- The pin is the hinge of adjustable pliers and also locks their setting.
- Datum: pin axis, z = 0 in the shank's middle plane, button at +z. Positions are for the locked state.
- Shank: faces at z = ±1.7. Its slot has teeth on both edges, pitch 2 mm, 5.5 mm between tips and 8 mm between roots.
- Housing: 9 mm bore from the rear up to a floor at z = 3.3, then a 5 mm bore up to z = 4.9. The rear cheek starts at z = −2.1.
- A button with a knurled spigot, 3.08 mm over the knurl and 3.5 mm long, is pressed in from the front; its underside sits at z = 8.7.
- A leaf spring presses on the axis at z = −5.1 with 4 to 9 N.
- Pushed 3.8 mm to the rear, the pin must free the slot's teeth but not turn in the slot.
- Load: 3.1 kN across the axis, mostly along the slot.
- Quantity: 200,000 a year.

Three zones follow from the three jobs. The toothed body, 8.9 mm across and 7.5 mm over its tooth tips, ends at z = 1.5, so 3.2 mm of tooth engages. Two full teeth a side overlap the slot's by 1 mm: 3100/(4 × 1 × 3.2) = 240 MPa. Pushed back, the teeth end at z = −2.3, 0.6 mm clear of the shank.

Above them, two flats 5.3 mm apart then lie between the slot's tips and stop the pin turning. The round arcs left at both ends of the body run in the 9 mm bore and face along the slot, where the load acts.

The 4.9 mm stem has a 3 mm hole, 0.3 mm deeper than the spigot. A domed pip keeps the leaf's push on the axis.

16MnCr5 is cold headed, broached and case hardened, for hard flanks on a tough core. Stem and pip are both narrower than the 5.3 mm over the tooth roots, so nothing blocks the broach.

CAD program (CadQuery, mm):

```python
"""Pivot pin."""

import math

import cadquery as cq

PITCH = 2
SLOT_TIPS = 5.5
SLOT_ROOTS = 8
TOOTH_LAND = 0.2
BORE_D, STEM_BORE_D, PIN_PLAY, LEAD_IN = 9, 5, 0.1, 0.3
PIN_D, STEM_D, FLATS, PIN_TIPS = BORE_D - PIN_PLAY, STEM_BORE_D - PIN_PLAY, SLOT_TIPS - 0.2, SLOT_ROOTS - 0.5
PIN_END, TEETH_TOP, SHOULDER = -4.3, 1.5, 3.3
PIP_D, PIP_H = 4, 0.8  # the leaf presses on this dome, in the pin's axis
BUTTON_UNDER = 8.7
SPIGOT_HOLE_D = 3
SPIGOT_L = 3.5
FAR = 150  # a cut that runs right through


def rack(first, last, narrow, wide, land):
    """One row of teeth between two widths; land is the flat at the narrow one."""
    return [(k * PITCH / 2 + side * (TOOTH_LAND if k % 2 else land) / 2, (wide if k % 2 else narrow) / 2)
            for k in range(2 * first - 1, 2 * last + 2) for side in (-1, 1)]


def pin_teeth():
    return rack(-2, 2, FLATS, PIN_TIPS, 2 * TOOTH_LAND)


def pin_profile():
    """From the rear: pip, body, shoulder with its lead-in, and the stem with a hole for the button."""
    body, stem, hole, floor = PIN_D / 2, STEM_D / 2, SPIGOT_HOLE_D / 2, BUTTON_UNDER - SPIGOT_L - LEAD_IN
    crown, foot = (0, PIN_END - PIP_H), (PIP_D / 2, PIN_END)
    dome_r = (foot[0] ** 2 + PIP_H ** 2) / (2 * PIP_H)
    on_dome = (foot[0] / 2, crown[1] + dome_r - math.sqrt(dome_r ** 2 - (foot[0] / 2) ** 2))
    return (
        cq.Workplane("XZ")
        .moveTo(*crown)
        .threePointArc(on_dome, foot)
        .lineTo(body - LEAD_IN, PIN_END)
        .lineTo(body, PIN_END + LEAD_IN)
        .lineTo(body, SHOULDER - LEAD_IN)
        .lineTo(body - LEAD_IN, SHOULDER)
        .lineTo(stem, SHOULDER)
        .lineTo(stem, BUTTON_UNDER)
        .lineTo(hole, BUTTON_UNDER)
        .lineTo(hole, floor)
        .lineTo(0, floor)
        .close()
    )


row = pin_teeth()
pin = pin_profile().revolve(360, (0, 0, 0), (0, 1, 0))

# locking teeth, which run out at the rear
teeth = (
    cq.Workplane("XY")
    .polyline(row + [(x, -y) for x, y in row[::-1]])
    .close()
    .extrude(FAR, both=True)
)
pin = pin.intersect(teeth)

# guide flats
flats = (
    cq.Workplane("XY")
    .workplane(offset=TEETH_TOP)
    .pushPoints([(0, side * (FLATS + PIN_D) / 2) for side in (-1, 1)])
    .rect(FAR, PIN_D)
    .extrude(FAR)
)
pin = pin.cut(flats)

result = pin
```
